Two upright arms form a walking robot's shin. This plate joins them into an H and guides two servo leads. One per leg, twenty a year.

Measured from the knee axis, with the ankle axis 57 mm below it:
- The arms' inner faces are 54 mm apart. Each arm is 4 mm thick and has two slots 26 mm down, for tabs 5 × 4 mm, 7 mm ahead of and behind the centre line.
- Above, the thigh's end sweeps a radius of 21.7 mm round the knee.
- Below, the ankle's servo block is a bar 20 mm thick, centred on the ankle axis. It reaches 38 mm forward and tilts up by 45°.
- Two flat three-core leads, 1.5 mm thick, climb behind the shin, 5 mm inward of its middle and 18.5 mm behind the centre line. They must go in from the side with their plugs on.

The arms carry up to 1.1 N m from a stalled servo.

The plate lives between two moving parts. Clear acrylic 4 mm thick, cut by laser, fits the slots and lies from 24 to 28 mm below the knee. The thigh's end passes 2.3 mm above it.

The ankle block settles its depth. Tilted by 45°, the block's top edge reaches 26.1 mm above the ankle axis at 12 mm ahead of the centre line, and the plate's underside is at 29 mm. A plate 24 mm deep therefore clears it by 2 mm.

Two tabs a side, 4 mm long, end flush with the arms and are cemented. With two tabs spaced 14 mm apart, the arms can't turn against each other.

At the rear a tongue 14 mm wide carries the leads' eye, an 8 mm hole centred 18.5 mm back. A 1.2 mm slit opens it sideways, and each flat lead is pressed in through it, so no plug has to pass the eye.

CAD program (build123d, mm):

```python
"""Shin cross plate. Origin at the middle of the plate between the arms, 26 mm below the knee axis; x points outward, y to the rear."""

from build123d import *

SHIN_T = 4
THICK = 6
LEAD_IN = 0.5
FLANGE_Z = 26.6
HORN_TOP = 46.6
POST_H = 27
SERVO_LIFT = POST_H - FLANGE_Z
STACK = SERVO_LIFT + HORN_TOP    # from the plate behind a servo to its horn's face
SHIN_GAP = 1
SHIN_HALF = (STACK + THICK + SHIN_GAP) / 2     # inner faces of the shin's arms
CROSS_W = 24
CROSS_TAB = 5
CROSS_TABS = (-7, 7)
SHIN_EYE = (-5, 18.5)
EYE_D = 8
EYE_RIM = 14
EYE_SLIT = 1.2


def span(x0, x1, y0, y1, mode=Mode.ADD):
    """A rectangle between two corners, in the open sketch."""
    with Locations(((x0 + x1) / 2, (y0 + y1) / 2)):
        Rectangle(abs(x1 - x0), abs(y1 - y0), mode=mode)


def tab(x, y, heading, width, length):
    """A tab that stands out from (x, y), with a lead-in at its tip."""
    w = width / 2
    with Locations(Location((x, y), heading)):
        Polygon((0, -w), (length - LEAD_IN, -w), (length, LEAD_IN - w), (length, w - LEAD_IN), (length - LEAD_IN, w), (0, w), align=None)


def lead_eye(centre, heading):
    """A flat lead is pressed in through the slit, so that a servo is changed with its plug on."""
    with Locations(Location(centre, heading)):
        Circle(EYE_D / 2, mode=Mode.SUBTRACT)
        span(0, EYE_RIM, -EYE_SLIT / 2, EYE_SLIT / 2, Mode.SUBTRACT)


with BuildPart() as plate:
    with BuildSketch():
        Rectangle(2 * SHIN_HALF, CROSS_W)
        for y in CROSS_TABS:
            tab(SHIN_HALF, y, 0, CROSS_TAB, SHIN_T)
            tab(-SHIN_HALF, y, 180, CROSS_TAB, SHIN_T)
        SlotCenterPoint((SHIN_EYE[0], SHIN_EYE[1] / 2), SHIN_EYE, EYE_RIM)
        lead_eye(SHIN_EYE, 0)
    extrude(amount=SHIN_T / 2, both=True)

result = plate.part
```
